The user steers a mower by this part, pressing on it with up to 150 N; it folds at two M8 studs, and 50,000 are needed a year for use in rain. From the studs' axis, with x along the legs, which rise rearward at 29.5°, its ends lie against flat seats at y ±210.5 mm between lips 33.8 mm apart, and the hands hold a bar at x 589, 136 mm above the legs. The legs, centred at y ±212, take a panel with slots 22 mm wide and 4.8 mm screws from below at x 220 and 400, 6 mm bail pins at x 490, M6 bolts at x 147 and 443 on the right, and one at x 310 on the left.

One bent tube gives both legs and the hand bar without a weld. I use 22 × 1.5 mm tube in S235 steel, powder-coated.

The ends are pressed flat over 85 mm, to 3 mm thick and 33.7 mm wide. They lie on the seats and nest between the lips, which hold the angle while the stud only clamps. The flat stands on edge to the load: 150 N at 446 mm gives 33 N·m a leg, or about 60 MPa beside the 8.5 mm hole, against a yield of 235.

At the rear the tube turns up and inward to a bar 264 mm between its corners, so that the wrists stay straight. The bends have a 48 mm radius, about two diameters, to keep the tube from buckling.

The cross holes for pins and bolts lie near the neutral line of the main bending. Only the panel's screw holes pass from top to bottom.

The model, in FreeCAD:

```python
"""Upper handle. The studs' axis lies at x = 535, z = 0, and +y is the mower's right."""

from math import pi, sin, tan
import FreeCAD as App
import Part
from FreeCAD import Vector


def both(half):
    """An outline, from its half on one side of the x axis."""
    return [*half, *((x, -y, *rest) for x, y, *rest in reversed(half) if y)]


PLAY = 0.2
M6_HOLE = 6.6
CLAMP_HOLE = 8.5
SCREW_HOLE = 5.5
TUBE_D = 22
TUBE_WALL = 1.5
GRIP_BEND = 48
UPPER_Y = 212
JOINT_S = 535
GUIDE_S = 682
GUARD_S = 978
BAIL_S = 1025
KNEE, GRIP = (1126, UPPER_Y, 0), (1124, 132, 136)
PANEL_S = 845
PANEL_FEET = (-90, 90)


def flat_end(origin, d, wall, flat):
    """Tube end pressed flat, square to y, and its change back to round."""
    thick, wide = 2 * wall, pi * (d - wall) / 2 + wall
    x, y = thick / 2, wide / 2
    pressed = Part.makeBox(thick, wide, flat, Vector(-x, -y, 0))
    corners = [(-x, -y), (x, -y), (x, y), (-x, y), (-x, -y)]
    rect = Part.makePolygon([Vector(u, v, flat) for u, v in corners])
    circle = Part.Wire(Part.makeCircle(d / 2, Vector(0, 0, flat + 1.2 * d)))
    change = Part.makeLoft([rect, circle], True)
    end = pressed.fuse(change)
    # Turn x, y, z to y, z, x
    end.Placement = App.Placement(Vector(*origin), App.Rotation(Vector(1, 1, 1), 120))
    return end


def bent_path(points, radius):
    """Wire through the points, with its corners rounded."""
    points = [Vector(*p) for p in points]
    edges = []
    start = points[0]
    for before, corner, after in zip(points, points[1:], points[2:]):
        a = (before - corner).normalize()
        b = (after - corner).normalize()
        half_angle = a.getAngle(b) / 2
        reach = radius / tan(half_angle)
        middle = corner + (a + b).normalize() * (radius / sin(half_angle) - radius)
        bend_start, bend_end = corner + a * reach, corner + b * reach
        edges.append(Part.LineSegment(start, bend_start).toShape())
        edges.append(Part.Arc(bend_start, middle, bend_end).toShape())
        start = bend_end
    edges.append(Part.LineSegment(start, points[-1]).toShape())
    return Part.Wire(edges)


def sweep_circle(path, radius):
    """Solid round bar along the path, which starts along x at ROUND_START."""
    circle = Part.makeCircle(radius, Vector(*ROUND_START), Vector(1, 0, 0))
    return path.makePipeShell([Part.Wire(circle)], True, False)


UPPER_FLAT = 85
UPPER_START = JOINT_S - 28
ROUND_START = (UPPER_START + UPPER_FLAT + 1.2 * TUBE_D, UPPER_Y, 0)
UPPER_POINTS = both([ROUND_START, KNEE, GRIP])
BAIL_PIN = (6, 28.4)

path = bent_path(UPPER_POINTS, GRIP_BEND)
tube = sweep_circle(path, TUBE_D / 2).cut(sweep_circle(path, TUBE_D / 2 - TUBE_WALL))

handle = (
    flat_end((UPPER_START, UPPER_Y, 0), TUBE_D, TUBE_WALL, UPPER_FLAT)
    .fuse(flat_end((UPPER_START, -UPPER_Y, 0), TUBE_D, TUBE_WALL, UPPER_FLAT))
    .fuse(tube)
)

Y = Vector(0, 1, 0)
clamp_holes = Part.makeCylinder(CLAMP_HOLE / 2, 500, Vector(JOINT_S, -250, 0), Y)
bail_holes = Part.makeCylinder((BAIL_PIN[0] + PLAY) / 2, 500, Vector(BAIL_S, -250, 0), Y)
guide_holes = [
    Part.makeCylinder(M6_HOLE / 2, 250, Vector(s, 0, 0), Y) for s in (GUIDE_S, GUARD_S)
]
panel_hole = Part.makeCylinder(M6_HOLE / 2, 250, Vector(PANEL_S, -250, 0), Y)
screw_holes = [
    Part.makeCylinder(SCREW_HOLE / 2, 40, Vector(x, y, -20))
    for x, y in both([(PANEL_S + s, UPPER_Y) for s in PANEL_FEET])
]

result = handle.cut([clamp_holes, bail_holes, *guide_holes, panel_hole, *screw_holes])
Part.show(result)
```
